A yarn hardness tester measures at a flat plate in the middle of its foot. Round the plate goes a reversible ring that steadies the tool on the package. Heights run from the plate's face, away from the yarn.

- One way up, for packages above 400 mm: a flat contact 45 mm across, level with the plate.
- Turned over, for packages of 120 to 400 mm: support at the sides, with the plate's face always touching first.
- Plate: 37.1 mm across at the face, widening to 38.9 mm at 5.2 mm, straight to 6.5 mm, then a 41 mm shoulder facing the yarn.
- Retention: three sprung 2 mm balls in the plate, centred at 4.35 mm and reaching 20 mm from the axis when free, 19.9 mm with the ring seated, 4.5 to 7.5 N each. The ring must pull off by hand.
- A 41 mm sleeve slides down to 7.3 mm inside the ring.
- Load: 12.5 N against the yarn.
- Nothing may snag or mark yarn.
- 3,000 a year.

Both ends must sit at their own exact height on one shoulder. A rib in the bore does this: it seats on the shoulder either way up, but lies 0.2 mm off the middle of the 11.5 mm ring. One way the flat end is level with the plate; turned over, the other end stands 0.4 mm proud.

That end is milled to a saddle of 55 mm radius, leaving four flat-topped horns whose inner edges are 12.8 mm from the centre line. A 400 mm package falls away there by 12.8² / 400 = 0.41 mm, so the horns just meet it, and smaller packages clear them. The saddle's bottom is 1.1 mm behind the face.

The rib has 35 degree ramps on both sides. The balls press on one and hold the rib to its seat; pulling off takes at most 3 x 7.5 x 0.69 = 16 N before friction. The 41.5 mm bore clears the sleeve.

I turn it from 6061 aluminium, tumble it to smooth the edges and anodise it so that it doesn't mark yarn.

The model, in build123d:

```python
"""End ring."""

from build123d import *

EDGE = 0.3  # chamfer on turned edges
RING_D, RING_BORE, RING_H = 45, 41.5, 10  # height from the flat end to the saddle's bottom
SADDLE_R, SADDLE_W, RING_SIDE_H, RING_BLANK_H = 55, 28.5, 10.5, 11.5  # the saddle leaves four flat-topped horns
HORN_OUT = 0.4  # turned over, the horns just meet a 400 mm package, so the face lands on every smaller one too
RIB_BORE, RIB_H, RAMP_W, RAMP_H = 39, 1.9, 0.45, 0.65  # the detent balls bear on the middle of a 35 degree ramp
SEAT_H = (RING_BLANK_H - HORN_OUT + RIB_H) / 2


def turned(*corners):
    """A round piece from the corners of its half section: diameter, height and, if it has one, chamfer."""
    with BuildPart() as piece:
        with BuildSketch(Plane.XZ) as section:
            with BuildLine():
                Polyline([(c[0] / 2, c[1]) for c in corners], close=True)
            make_face()
            for d, z, size in (c for c in corners if len(c) == 3):
                chamfer(section.vertices().sort_by_distance((d / 2, z))[0], size)
        revolve(axis=Axis.Z)
    return piece.part


root, under = RIB_BORE + 2 * RAMP_W, SEAT_H - RIB_H
with BuildPart() as ring:
    add(turned((RING_BORE, 0, EDGE), (RING_D, 0, EDGE), (RING_D, RING_BLANK_H, EDGE), (RING_BORE, RING_BLANK_H, EDGE), (RING_BORE, SEAT_H),
               (root, SEAT_H), (RIB_BORE, SEAT_H - RAMP_H), (RIB_BORE, under + RAMP_H), (root, under), (RING_BORE, under)))
    with BuildSketch(Plane.XZ):  # the saddle for small packages, and the flats beside it
        with Locations((0, RING_H + SADDLE_R)):
            Circle(SADDLE_R)
        with Locations((-SADDLE_W, RING_SIDE_H), (SADDLE_W, RING_SIDE_H)):
            Rectangle(SADDLE_W, RING_H, align=(Align.CENTER, Align.MIN))
    extrude(amount=RING_D, both=True, mode=Mode.SUBTRACT)

result = ring.part
```
